Each front wheel of a small toy car steers on a knuckle. The datum is where the upright steering axis crosses the wheel's axis.

Requirements:
- Turn between two cross beams with 4.9 mm holes, centred 8 mm above and below the datum, each 7.8 mm thick.
- Carry a 4.75 mm axle that turns with the wheel. Its 5.7 mm head lies on the inboard side, from 3.2 to 4.2 mm. A spacer stands 4.1 mm outboard.
- Take the track rod's upright 4.7 mm pin 16 mm behind the datum. The pin snaps into a standard 4.9 mm hole; the rod's underside is 4.15 mm above the datum.
- End the lock at 25° against a fixed face 12.1 mm inboard, which runs fore and aft.
- Bear 16.5 N upward at the wheel, 20 mm outboard, and 4 N from the rod.
- Assemble by hand, without tools.

Quantity: 100,000 a year.

Axle bearing, steering pins, arm and stop are one ABS moulding, so the child has fewer pieces to fit.

Pins of 4.7 mm stand up and down from a body 7.6 mm high, which leaves 0.3 mm to each beam. They reach 11 mm from the datum, through the full grip of the holes. The wheel load puts 16.5 × 20/16 = 21 N on each pin. Taken at the far end of the hole, that is 21 × 6.8/9.7 = 15 MPa at the root, well within ABS. The pins are cored to about 2.3 mm to avoid sink marks.

The axle runs in a 4.9 mm hole whose counterbore takes its head. The arm ends in an eye for the rod's pin, and a window lightens it.

A round-tipped nib on the arm's inboard side meets the fixed face at 25°. The mould opens along the wheel's axis, and a slide above and below cores the pins and the eye. A fully round nib would lock in the mould: 4 mm wide at 0.9 mm from the arm, it would be only 3.55 mm at its root, an undercut of 0.22 mm on each flank. So the nib has straight flanks, 4 mm apart and with the usual draft, from its widest line down to the arm; only its tip is round.

CAD program (CadQuery, mm):

```python
"""Knuckle. The stub axle runs along z, outward; the king pins along y; the arm along x, with a nib that ends the lock."""

import math
import cadquery as cq

PITCH = 8
BEAM_W, BEAM_T = 7.5, 7.8
FACE = BEAM_T / 2
DRAFT = 0.7
HOLE_D, CBORE_D, CBORE_DEPTH = 4.9, 6.1, 0.8
GRIP = 2.6
SMOOTH_PIN_D = 4.7
STEERING_ARM = 2
LOCK = 25


def pin_hole():
    """A pin hole along z with a counterbore at each end for lip and collar."""
    r, floor = HOLE_D / 2, FACE - CBORE_DEPTH
    half = [(r, GRIP), (r + 0.05, floor), (CBORE_D / 2 - 0.05, floor), (CBORE_D / 2, PITCH / 2), (0, PITCH / 2)]
    return (
        cq.Workplane("XZ")
        .polyline([(x, -z) for x, z in reversed(half)] + half)
        .close()
        .revolve(360, (0, 0), (0, 1))
    )


STOP_NIB = 7.15  # from the middle of the arm's eye to the far side of the nib

arm, nib = STEERING_ARM * PITCH, 2
side = (
    cq.Workplane("XZ")
    .moveTo(-BEAM_W / 2, -FACE)
    .lineTo(BEAM_W / 2, -FACE)
    .lineTo(BEAM_W / 2, -BEAM_W / 2)
    .lineTo(arm, -BEAM_W / 2)
    .threePointArc((arm + BEAM_W / 2, 0), (arm, BEAM_W / 2))
    .lineTo(BEAM_W / 2, BEAM_W / 2)
    .lineTo(BEAM_W / 2, FACE)
    .lineTo(-BEAM_W / 2, FACE)
    .close()
    .extrude(PITCH, both=True)
)
knuckle = (
    cq.Workplane("XY")
    .center(arm / 2, 0)
    .rect(arm + BEAM_W, BEAM_T - 0.2)
    .extrude(FACE, both=True, taper=DRAFT)
    .intersect(side)
)

# The nib: a round tip, and from its widest line straight flanks into the arm, drafted since the mould opens along z
nib_x, nib_z = arm - (STOP_NIB - nib) * math.sin(math.radians(LOCK)), (nib - STOP_NIB) * math.cos(math.radians(LOCK))
root = nib + nib * math.tan(math.radians(DRAFT))
knuckle = knuckle.union(
    cq.Workplane("XZ")
    .moveTo(nib_x - nib, nib_z)
    .threePointArc((nib_x, nib_z - nib), (nib_x + nib, nib_z))
    .lineTo(nib_x + root, nib_z + nib)
    .lineTo(nib_x - root, nib_z + nib)
    .close()
    .extrude(2, both=True)
)

king_pins = (
    cq.Workplane("XZ")
    .circle(SMOOTH_PIN_D / 2)
    .extrude(PITCH + GRIP + 0.4, both=True)
    .edges("<Y or >Y")
    .chamfer(0.3)
)
knuckle = knuckle.union(king_pins)
for s in (1, -1):
    bore = cq.Solid.makeCone(1.1, 1.25, PITCH, cq.Vector(0, s * (FACE + 0.4), 0), cq.Vector(0, s, 0))
    knuckle = knuckle.cut(cq.Workplane(obj=bore))

knuckle = knuckle.cut(pin_hole())
knuckle = knuckle.cut(pin_hole().rotate((0, 0, 0), (1, 0, 0), 90).translate((arm, 0, 0)))

window = (
    cq.Workplane("XY")
    .center(arm / 2, 0)
    .placeSketch(cq.Sketch().rect(6.6, 4.6).vertices().fillet(1))
    .extrude(PITCH / 2, both=True, taper=-DRAFT)
)
result = knuckle.cut(window)
```
